- Closes the delivery end of a crate washer's trough; goods up to 1,000 mm wide and 25 kg slide out over it.
- Datum: centreline, floor, and the panel's outer face, measured inward. Plus is to the left, seen from outside.
- It stands on a rail at 760 mm high, between walls at ±796.5 mm. Each wall has a ledge, top at 1,000 mm, from ±762 mm outward. The ledge's 1.5 mm inner lip hangs down to 985 mm.
- Chain covers rest on the panel at 1,000 mm high, from ±580 mm outward.
- A loose roller hands the goods over: top at 980 mm, axis 108 mm inward. Its two 4 mm brackets join the panel's inner face at ±572 mm, from 892 to 972 mm high.
- The belt's nose is 147 mm inward. The roller can be pushed away, so the panel's edges stay 120 mm from the belt, room for an arm.
- An emergency-stop box sits outside at +620 mm, 860 mm high, on two M6 screws 40 mm apart.
- Wet; 40 a year.

Goods must leave over this panel without catching, and an arm drawn in by the belt must not be crushed against it.

I make it from one 1.5 mm sheet of stainless 304, laser-cut, with a single fold. The middle is folded inward as a lip 20 mm deep, with its top at 975 mm. That is 5 mm below the roller, so a crate's leading edge passes over it instead of striking it. The lip's edge stays 147 − 20 = 127 mm from the belt. It is 1,156 mm long, wider than the widest load, and gives the goods a rounded edge to slide on.

Beside the lip, the sheet rises flat to 1,000 mm to close the ends of the chain spaces and support the covers. A 2 mm slot on each side takes the lip of the wall's ledge, and the outer strip ends at 997 mm, under that ledge.

Two 6.6 mm holes take the stop box's screws from inside.

The model, in OpenSCAD:

```openscad
// Exit panel. The crates leave over its folded lip.
// z = 0 is the panel's foot, 760 above the floor; y runs inward from the outer face.
// x runs to the right, seen from outside, so the brief's +620 is x = -620 here.

$fn = 96;

SIDES = [1, -1];  // right and left, seen from outside
T = 1.5;  // skin sheet; every fold has an inside radius of one thickness
CLEAR_6 = 6.6;  // ISO 273 clearance hole
RELIEF = 2;  // notch at the end of a bend
HALF = 800;
TUBE = 50;
TUBE_WALL = 2;
UNDER_Z = 710;
BED_Z = UNDER_Z + TUBE;
SKIN = HALF - TUBE_WALL;
TABLE_Z = 1000;
SILL_X = 762;
SILL_LIP = 15;
COVER_X = 580;
EXIT_LIP = 20;  // leaves more than 120 to the belt
EXIT_LIP_Z = 975;
EXIT_STOP_AT = [620, 860];
STOP_SCREW = 20;
eps = 0.01;

function arc(centre, r, from, to, steps = $fn / 4) =
    [for (i = [0:steps])
        let (a = from + (to - from) * i / steps)
        centre + r * [cos(a), sin(a)]];

module slab(x0, x1, y0, y1, z0, z1) {
    translate([min(x0, x1), min(y0, y1), min(z0, z1)])
        cube([abs(x1 - x0), abs(y1 - y0), abs(z1 - z0)]);
}

// Folded sheet: an upright face with a lip along its top.
module folded(high, lip, length) {
    bend = [2 * T, high - 2 * T];
    rotate([90, 0, 90])
        linear_extrude(height = length)
            polygon(concat(
                [[lip, high]],
                arc(bend, 2 * T, 90, 180),
                [[0, 0], [T, 0]],
                arc(bend, T, 180, 90),
                [[lip, high - T]]
            ));
}

module end_panel(high, lip) {
    translate([RELIEF - COVER_X, 0, 0])
        folded(high, lip, 2 * (COVER_X - RELIEF));
    slab(T - SKIN, SKIN - T, 0, T, 0, high - 3 * T);
}

x = EXIT_STOP_AT[0];
z = EXIT_STOP_AT[1];
top = TABLE_Z - BED_Z;

difference() {
    union() {
        end_panel(EXIT_LIP_Z - BED_Z, EXIT_LIP);
        for (s = SIDES) {
            slab(s * COVER_X, s * (SKIN - T), 0, T, 0, top - SILL_LIP - 1);
            slab(s * COVER_X, s * SILL_X, 0, T, 0, top);
            slab(s * (SILL_X + RELIEF), s * (SKIN - T), 0, T, 0, top - 2 * T);
        }
    }
    for (s = SIDES)
        translate([s * STOP_SCREW - x, T + eps, z - BED_Z])
            rotate([90, 0, 0])
                cylinder(d = CLEAR_6, h = T + 2 * eps);
}
```
